This housing fixes an inline gearbox to a machine and carries both bearings of its output shaft. Distances run from the mounting face.
- Machine: 55 mm bore, 15 deep; four M6 bolts with 12 mm washers on a 100 mm circle, at the corners of an 86 mm square. Torque 80 N m.
- Bearings: a 40 × 12 mm outer ring from 0 to 12 in front, and a 47 × 8 mm one from 1.5 to 9.5 behind. Both sit tight, and 350 N draws them together. Radial loads about 1,150 and 650 N.
- Ring gear: 77.96 mm spigot, its end seated 18 behind; seam 28 behind, outside diameter 84, with a 77 × 1.5 O-ring under the seam.
- On a 70 mm circle: four M5 screws at 45° to the flange's sides, 10.5 deep, and two 5 mm torque pins at 0 and 180°, 10 deep.
- A 54 mm carrier turns from 10 to 18 behind.
- Hosed down; 5,000 a year.

The shape is a flange, a barrel and a bearing hub with bosses between them, so at 5,000 a year it is die-cast in A380 and only its faces, fits and threads are machined.

A ledge 1.5 mm thick stands between the two bearing seats. Both outer rings press on it, so it locates them and takes the preload. Face, boss and front seat are turned first, and the rest is bored true to that seat.

The wall round the rear bearing is 4 mm. Ribs 3 mm thick tie the screw and pin bosses to it. Each torque pin takes 80,000 / 70 = 1,140 N, which presses its hole with 1,140 / (5 × 10) = 23 MPa, low for aluminium.

The spigot bore is 78 mm, opening to 80.3 mm for 2 mm at the seam; that squeezes the O-ring by 22%. The mounting slots are cored with 2.5° of draft. They are narrowest, 6.6 mm, at the back, where the washers need the metal.

The model, in build123d:

```python
"""Front housing."""

from math import radians, tan
from build123d import *

FLANGE, BODY_D, LENGTH = 86, 84, 81
FRONT_L, BAND_L = 28, 19  # front housing, and the ring gear's band between the seams
REAR_L = LENGTH - FRONT_L - BAND_L
FRONT_T = 10
FRONT_CORNER = 5
BOSS_D, BOSS_H, RECESS_D, RECESS_DEPTH = 55, 12, 73, 2
SLOT_CIRCLE, SLOT_W, SLOT_TRAVEL = 100, 6.6, 3  # for M6 bolts with washers; the slots are narrowest under the washers
SPIGOT_D = 78
FRONT_SPIGOT = 10
GLAND_D = 80.3
GLAND_L = 2
SEAM, EDGE, ROOT = 0.3, 0.6, 0.5  # chamfers at the seams and on other turned edges; radius in turned corners
SEAT_FIT = 0.01
SCREW_CIRCLE = 70
SCREW_D = 5
SCREW_CORE, SCREW_TAP, SCREW_DRILL = 4.2, 12, 13.5  # M5 tap drill, and depths
RING_PIN_D = 5
RING_PIN_HOLE = 11
STOCK, WALL, RIB = 0.4, 4, 3
CAST_EDGE, BLEND = 0.8, 1  # radii on edges, and where the barrel meets each flange
BARREL_DRAFT, FLANGE_DRAFT, CORE_DRAFT = 1, 1.5, 2.5
SCREW_BOSS = 9.5
FRONT_POCKET = (39, 25, 8, 3)
OUT_D = 40
OUT_W = 12
BACK_D = 47
BACK_W = 8
LEDGE_D = 36
LEDGE_T = 1.5
Z_BACK = BOSS_H - OUT_W - LEDGE_T - BACK_W
FRONT_SEAT, FRONT_LEDGE, FRONT_HUB_END = -FRONT_L + FRONT_SPIGOT, BOSS_H - OUT_W, Z_BACK + 0.2
ON_FLOOR = (Align.CENTER, Align.CENTER, Align.MIN)


def lean(height, angle=CORE_DRAFT):
    return height * tan(radians(angle))


def diagonals(circle):
    return PolarLocations(circle / 2, 4, start_angle=45)


def ring_pins():
    return PolarLocations(SCREW_CIRCLE / 2, 2)


def revolved(*corners):
    """A half section of (radius, z) or (radius, z, corner radius), turned about z."""
    with BuildPart() as body:
        with BuildSketch(Plane.XZ) as section:
            Polygon(*[c[:2] for c in corners], align=None)
            for r, z, radius in [c for c in corners if len(c) == 3]:
                fillet(section.vertices().sort_by_distance((r, z, 0))[0], radius)
        revolve(axis=Axis.Z)
    return body.part


def sleeve(bore, outside, z, length):
    return revolved((bore / 2, z), (outside / 2, z), (outside / 2, z + length), (bore / 2, z + length))


def squared(body, parting, corner, back):
    """Trims a round casting to the square flange, drafted from the parting, and rounds the flange's back edge."""
    with BuildPart() as casting:
        add(body)
        with BuildSketch(Plane.XY.offset(parting)):
            RectangleRounded(FLANGE, FLANGE, corner)
        square = extrude(amount=REAR_L, both=True, taper=FLANGE_DRAFT, mode=Mode.PRIVATE)
        add(sleeve(0, 3 * FLANGE, -abs(back) - 2, 2 * abs(back) + 4) - square, mode=Mode.SUBTRACT)
        fillet(casting.edges(Select.NEW).filter_by_position(Axis.Z, back - 3, back + 3), CAST_EDGE)
    return casting.part


def pockets(x, y, length, width, depth):
    """The eight pockets that core out a flange, from their floors upward."""
    with BuildPart() as cores:
        with BuildSketch():
            with PolarLocations(x, 4), GridLocations(0, 2 * y, 1, 2):
                SlotOverall(length, width, rotation=90)
        extrude(amount=depth, taper=-CORE_DRAFT)
        fillet(cores.edges().group_by(Axis.Z)[0], 1)
    return cores.part


def mounting_slots():
    """The pins that core them, from the flange's back to its face."""
    with BuildPart() as cores:
        with BuildSketch(Plane.XY.offset(-FRONT_T)):
            with diagonals(SLOT_CIRCLE):
                SlotCenterToCenter(SLOT_TRAVEL, SLOT_W)
        extrude(amount=FRONT_T + 1, taper=-CORE_DRAFT)
    return cores.part


def gland(z, way):
    """The bored mouth of a housing at z, with the O-ring's room and its lead-in; the bore goes on along way."""
    bore, skirt, floor = GLAND_D / 2, SPIGOT_D / 2, z + way * GLAND_L
    return [(bore + 0.35, z), (bore, z + way * 0.8), (bore, floor, 0.25), (skirt + 0.2, floor), (skirt, floor + way * 0.2)]


def front_casting():
    """As it leaves the die. The origin is on the mounting face."""
    seat, end, floor, top = FRONT_SEAT - STOCK, -FRONT_L - STOCK, -RECESS_DEPTH - RIB, BOSS_H + STOCK
    bore, hub, boss, skirt = OUT_D / 2 - STOCK, BACK_D / 2 + WALL, BOSS_D / 2 + STOCK, SPIGOT_D / 2 - STOCK
    back, ledge, step, mouth = BACK_D / 2 - STOCK, LEDGE_D / 2 - STOCK, FRONT_LEDGE - LEDGE_T - STOCK, GLAND_D / 2 - STOCK
    places = [*diagonals(SCREW_CIRCLE), *ring_pins()]
    body = revolved(
        (bore, top), (boss, top), (boss + lean(top + RECESS_DEPTH, FLANGE_DRAFT), -RECESS_DEPTH, CAST_EDGE),
        (RECESS_D / 2 - 0.4, -RECESS_DEPTH, CAST_EDGE), (RECESS_D / 2 + 0.1, STOCK),
        (FLANGE, STOCK), (FLANGE, -FRONT_T), (BODY_D / 2 + lean(FRONT_L - FRONT_T, BARREL_DRAFT), -FRONT_T, BLEND),
        (BODY_D / 2, end), (mouth, end), (mouth - 0.2, end + GLAND_L, ROOT), (skirt, end + GLAND_L), (skirt - lean(floor - end, FLANGE_DRAFT), floor, 1),
        (hub + lean(floor - FRONT_HUB_END), floor, 1), (hub, FRONT_HUB_END), (back, FRONT_HUB_END), (back - lean(step - FRONT_HUB_END), step, ROOT),
        (ledge, step), (ledge - 0.3, STOCK), (bore - lean(BOSS_H, FLANGE_DRAFT), STOCK, ROOT))
    with BuildPart() as casting:
        add(squared(body, STOCK, FRONT_CORNER, -FRONT_T))
        with BuildSketch(Plane.XY.offset(seat)):  # bosses for screws and pins
            with Locations(places):
                Circle(SCREW_BOSS / 2)
                Rectangle(SCREW_BOSS / 2, SCREW_BOSS, align=(Align.MIN, Align.CENTER))
        extrude(amount=floor - seat + 1, taper=-FLANGE_DRAFT)
        fillet(casting.edges(Select.NEW), CAST_EDGE)
        with BuildSketch(Plane.XY.offset(FRONT_HUB_END + 1)):  # ribs tie them to the hub
            with Locations(places):
                Rectangle(SCREW_CIRCLE / 2 - hub + 1, RIB, align=(Align.MAX, Align.CENTER))
        extrude(amount=floor - FRONT_HUB_END, taper=-CORE_DRAFT)
        fillet(casting.edges(Select.NEW), CAST_EDGE)
        with Locations((0, 0, seat)), Locations(places):  # cored leads of their holes
            Cone(1.9, 1.4, RING_PIN_HOLE, align=ON_FLOOR, mode=Mode.SUBTRACT)
        with Locations(Pos(Z=-RIB) * Rot(X=180)):
            add(pockets(*FRONT_POCKET, FRONT_T - RIB + 1), mode=Mode.SUBTRACT)
        add(mounting_slots(), mode=Mode.SUBTRACT)
    return casting.part


boss, seat, back, skirt = BOSS_D / 2, (OUT_D - SEAT_FIT) / 2, (BACK_D - SEAT_FIT) / 2, SPIGOT_D / 2
with BuildPart() as housing:
    add(front_casting())
    # turned bright, through the paint: boss and mounting face
    add(revolved((0, BOSS_H), (boss - EDGE, BOSS_H), (boss, BOSS_H - EDGE), (boss, -ROOT, ROOT), (boss + 2, -ROOT), (boss + 2, 0),
                 (FLANGE, 0), (FLANGE, BOSS_H + 1), (0, BOSS_H + 1)), mode=Mode.SUBTRACT)
    # bored: bearing seats, seat of the ring gear, its spigot and its O-ring
    add(revolved((0, BOSS_H), (seat + SEAM, BOSS_H), (seat, BOSS_H - SEAM), (seat, FRONT_LEDGE, 0.25), (LEDGE_D / 2, FRONT_LEDGE),
                 (LEDGE_D / 2, FRONT_LEDGE - LEDGE_T), (back, FRONT_LEDGE - LEDGE_T, 0.25), (back, FRONT_HUB_END + SEAM), (back + SEAM, FRONT_HUB_END),
                 (back + SEAM, FRONT_SEAT), (skirt, FRONT_SEAT, ROOT), *gland(-FRONT_L, 1)[::-1],
                 (BODY_D / 2 - SEAM, -FRONT_L), (BODY_D / 2 + SEAM, -FRONT_L + 2 * SEAM), (BODY_D / 2 + SEAM, -FRONT_L - 1),
                 (0, -FRONT_L - 1)), mode=Mode.SUBTRACT)
    with Locations((0, 0, FRONT_SEAT)), diagonals(SCREW_CIRCLE):  # body screws
        Cylinder(SCREW_D / 2, SCREW_TAP, align=ON_FLOOR, mode=Mode.SUBTRACT)
        Cylinder(SCREW_CORE / 2, SCREW_DRILL, align=ON_FLOOR, mode=Mode.SUBTRACT)
    with Locations((0, 0, FRONT_SEAT)), ring_pins():
        Cylinder(RING_PIN_D / 2, RING_PIN_HOLE, align=ON_FLOOR, mode=Mode.SUBTRACT)

result = housing.part
```
